- Rear left leg of a light table; it stands on a 2 mm glide.
- Datum: centre of its foot; x toward the other rear leg, y to the wall, z up.
- Case floor: 15 thick, underside at z = 608. An M6 × 70 bolt comes down through it on the axis. It has 8 mm holes 12 deep at x = ±15.
- Floor rail: 60 × 25 in section, z = 0 to 25, ends at y = -12.5. It holds an M6 nut on its axis for a bolt from behind, and 8 mm holes 16 deep at x = ±15.
- Crossbar: 18 thick, z = 458 to 608, ends at x = 30, centred on y = 0. It has a cam for a standard bolt at z = 498, and 8 mm holes 16 deep at z = 474 and 570.
- Wall: 39.5 behind the axis; skirting 20 thick.
- Loads: 160 N down, 7.5 N m at the rail, 61 N m at the crossbar.
- Only the rear may show fixings.
- 10,000 a year; mopped floors.

The floor's bolt needs a steel thread, since MDF splits along its layers when a screw is driven into an end. A barrel nut goes into a 10.2 mm bore from the rear, 45 below the top and 19 deep. At 25 thick, the leg holds the 13 mm nut in its middle with 6 of board left in front.

The leg is MDF, 608 × 60 × 25: as wide as the rail, and 12.5 deep behind the axis, which clears the skirting. The floor's bolt has a 7 mm hole 60 deep.

Dowels keep each joint from turning. There are two in the top and two toward the rail, with a 7 mm hole through the leg between the latter for the rail's bolt. The crossbar's face has two 8 × 16 dowel holes, 96 apart to resist the 61 N m, and a 5 × 12 pilot for the cam bolt. Sealer and white paint cover all sides. On a sharp edge paint lies thin and soon wears through, so the edges round both broad faces are broken by 0.4 before sealing.

CAD program (OpenSCAD, mm):

```openscad
// Left rear leg.

$fn = 96;

HEIGHT = 760;
BOARD = 15;
CASE_H = 150;
CASE_Z = HEIGHT - CASE_H;
LEG_W = 60;
LEG_T = 25;
EDGE_BREAK = 0.4;  // round both broad faces, since paint lies thin on a sharp edge
PAD_T = 2;
LEG_L = CASE_Z - PAD_T;
LEG_DOWEL_X = [-15, 15];  // a glued dowel on each side of the bolt, at the top and at the rail
CROSSBAR_CAM_DOWN = 110;
CROSSBAR_DOWEL_DOWN = [38, 134];
DOWEL_D = 8;
DOWEL_L = 30;
DOWEL_IN_FACE = 10;
DOWEL_HALF = DOWEL_L / 2;
DOWEL_SPARE = 2;
DOWEL_EDGE_HOLE = [DOWEL_D, DOWEL_L - DOWEL_IN_FACE];  // the dowel is tapped home in the edge
DOWEL_HALF_HOLE = [DOWEL_D, DOWEL_HALF + DOWEL_SPARE / 2];  // between the thick boards of the frames
PIN_THREAD_L = 11;
PIN_FACE_HOLE = [5, PIN_THREAD_L + 1];
BOLT_HOLE = 7;
BOLT_REACH = 60;  // from the head to the nut
BOLT_HOLE_REACH = 75;  // from the head to the hole's end
NUT_D = 10;
NUT_L = 13;
NUT_HOLE = [NUT_D + 0.2, (LEG_T + NUT_L) / 2];
LEG_NUT_DOWN = BOLT_REACH - BOARD;
EPS = 0.01;

// Each face's module puts its children on that face, with z pointing out of the wood.
module top(x) translate([x, 0, LEG_L]) children();
module front(x, z) translate([x, -LEG_T / 2, z]) rotate([90, 0, 0]) children();
module back(x, z) translate([x, LEG_T / 2, z]) rotate([-90, 0, 0]) children();
module inward(z) translate([LEG_W / 2, 0, z]) rotate([0, 90, 0]) children();

// A flat-bottomed hole down from z = 0; size is [diameter, depth].
module hole(size) {
    translate([0, 0, -size[1]])
        cylinder(d = size[0], h = size[1] + EPS);
}

module board() {
    hull() {
        translate([-LEG_W / 2, -LEG_T / 2 + EDGE_BREAK, 0])
            cube([LEG_W, LEG_T - 2 * EDGE_BREAK, LEG_L]);
        translate([-LEG_W / 2 + EDGE_BREAK, -LEG_T / 2, EDGE_BREAK])
            cube([LEG_W - 2 * EDGE_BREAK, LEG_T, LEG_L - 2 * EDGE_BREAK]);
    }
}

// The board with bolt and dowel holes in the upper end, the nut's bore behind,
// and dowel holes in the front face, which meets the rail.
module make_leg() {
    difference() {
        board();
        back(0, LEG_L - LEG_NUT_DOWN) hole(NUT_HOLE);
        for (x = LEG_DOWEL_X) front(x, LEG_T / 2) hole(DOWEL_HALF_HOLE);
        top(0) hole([BOLT_HOLE, BOLT_HOLE_REACH - BOARD]);
        for (x = LEG_DOWEL_X) top(x) hole(DOWEL_EDGE_HOLE);
    }
}

module leg() {
    difference() {
        make_leg();
        back(0, LEG_T / 2) hole([BOLT_HOLE, LEG_T + EPS]);  // for the rail
        inward(LEG_L - CROSSBAR_CAM_DOWN) hole(PIN_FACE_HOLE);
        for (down = CROSSBAR_DOWEL_DOWN) inward(LEG_L - down) hole(DOWEL_HALF_HOLE);
    }
}

leg();
```
